- Spine of a weight bench: carries the sliding seat between the rear crossbar and the front leg, rising 10° toward the front.
- Datum: front face of the crossbar's saddle, square to the beam, to which the rear end is joined for good.
- Seat carriage: slides on two liners with a 45.7 mm square bore. A horizontal 9.8 mm pin locks it at 132, 284, 436 and 588 mm. The liners, not the pin, must carry the user.
- Front leg: its vertical pad crosses the centre line at 888 mm. A 40 mm square stub reaches back from it into the beam.
- Stub bolts, M8: vertical at 754 and 845 mm, horizontal at 817 and 871 mm. The vertical bolts' nuts, 13 mm across flats, must bear on the stub's underside and not turn.
- Load: 2,720 N through the seat, over a span of about 930 mm.
- 30,000 a year.

The liners and the stub point to 45 × 45 × 2 square tube: it slides in the 45.7 mm bores and leaves 41 mm inside for the stub. As a point load in mid-span, the seat gives 2,720 × 930 / 4 ≈ 630 N·m, about 140 MPa, so S355 has a good margin.

The pin holes are upright ovals, 17 mm tall and 10.5 mm along the beam. The pin locates the seat lengthwise but can't touch top or bottom, so the weight stays on the liners. They lie at mid-height, where they cost little bending strength.

Under each vertical bolt I laser-cut a hexagon of 13.5 mm across flats through the lower wall. The nut passes through to the stub and can't turn. The other bolt holes are 9 mm.

The tube is 885 mm long on its centre line. Its front end is cut at 10°, parallel to the leg's pad and 3 mm short of it, clear of the stub's weld.

The part in OpenSCAD (millimetres):

```openscad
/* Beam: z runs forward along it from the saddle's front face, and +y is its top.

SEAT_HOLE_1 and the stub bolts' places are counted from the crossbar's middle, BEAM_START behind that face.
*/

$fn = 96;

SQUARE = [45, 45, 1.5];
CROSSBAR = [50, 40, 2];
BEAM = [45, 45, 2];
PLATE = 2.5;
THICK_PLATE = 4;
M8_HOLE = 9;
PIN_HOLE = 10.5;
POST_Y = 76;
LEAN = 10;
BEAM_H = 160;
SEAT_HOLE_1 = 156;
SEAT_PITCH = 152;
SEAT_HOLES = 4;
SEAT_HOLE_H = 17;
STUB_DOWN_BOLTS = [778, 869];
STUB_SIDE_BOLTS = [841, 895];  // the rearmost bolt stops the carriage
WELD_GAP = 3;  // between the beam's end and the leg's pad
NUT_WINDOW = 13.5;  // hexagons under the beam hold two nuts and let them bear on the stub
LEG_Y = -819;
SEAT_STOPS = [for (i = [0 : SEAT_HOLES - 1]) SEAT_HOLE_1 + i * SEAT_PITCH];
LEG_REAR = LEG_Y + SQUARE[1] / 2;
BEAM_START = CROSSBAR[1] / 2 + THICK_PLATE;
STUB_ROOT = (POST_Y + BEAM_H * sin(LEAN) - LEG_REAR - PLATE) / cos(LEAN);
BEAM_L = STUB_ROOT - WELD_GAP - BEAM_START;

// The outline of a tube, drawn in by inset.
module profile(stock, inset = 0) {
    r = max(2 * stock[2] - inset, 1);
    offset(r = r)
        offset(delta = -r)
            square([stock[0] - 2 * inset, stock[1] - 2 * inset], center = true);
}

// A tube up z from 0; a mitred end rises toward +y.
module tube(stock, length, mitre = 0) {
    difference() {
        linear_extrude(length + stock[1] / 2)
            difference() {
                profile(stock);
                profile(stock, stock[2]);
            }
        translate([0, 0, length])
            rotate([mitre, 0, 0])
                translate([-stock[0], -stock[1], 0])
                    cube([2 * stock[0], 2 * stock[1], stock[1]]);
    }
}

// Holes through both walls of the tube, along y, or along x with a turn of 90.
module cross_holes(turn, d, heights) {
    for (z = heights)
        translate([0, 0, z])
            rotate([90, 0, turn])
                cylinder(d = d, h = 2 * BEAM[0], center = true);
}

// oval, so that the liners carry the user and the pin doesn't
module seat_holes() {
    for (at = SEAT_STOPS)
        translate([0, 0, at - BEAM_START])
            rotate([90, 0, 90])
                linear_extrude(2 * BEAM[0], center = true)
                    hull()
                        for (side = [-1, 1])
                            translate([side * (SEAT_HOLE_H - PIN_HOLE) / 2, 0])
                                circle(d = PIN_HOLE);
}

module nut_windows() {
    for (at = STUB_DOWN_BOLTS)
        translate([0, 0, at - BEAM_START])
            rotate([90, 0, 0])
                rotate(90)
                    cylinder(d = NUT_WINDOW / cos(30), h = BEAM[1], $fn = 6);
}

difference() {
    tube(BEAM, BEAM_L, LEAN);
    seat_holes();
    cross_holes(90, M8_HOLE, [for (at = STUB_SIDE_BOLTS) at - BEAM_START]);
    cross_holes(0, M8_HOLE, [for (at = STUB_DOWN_BOLTS) at - BEAM_START]);
    nut_windows();
}
```
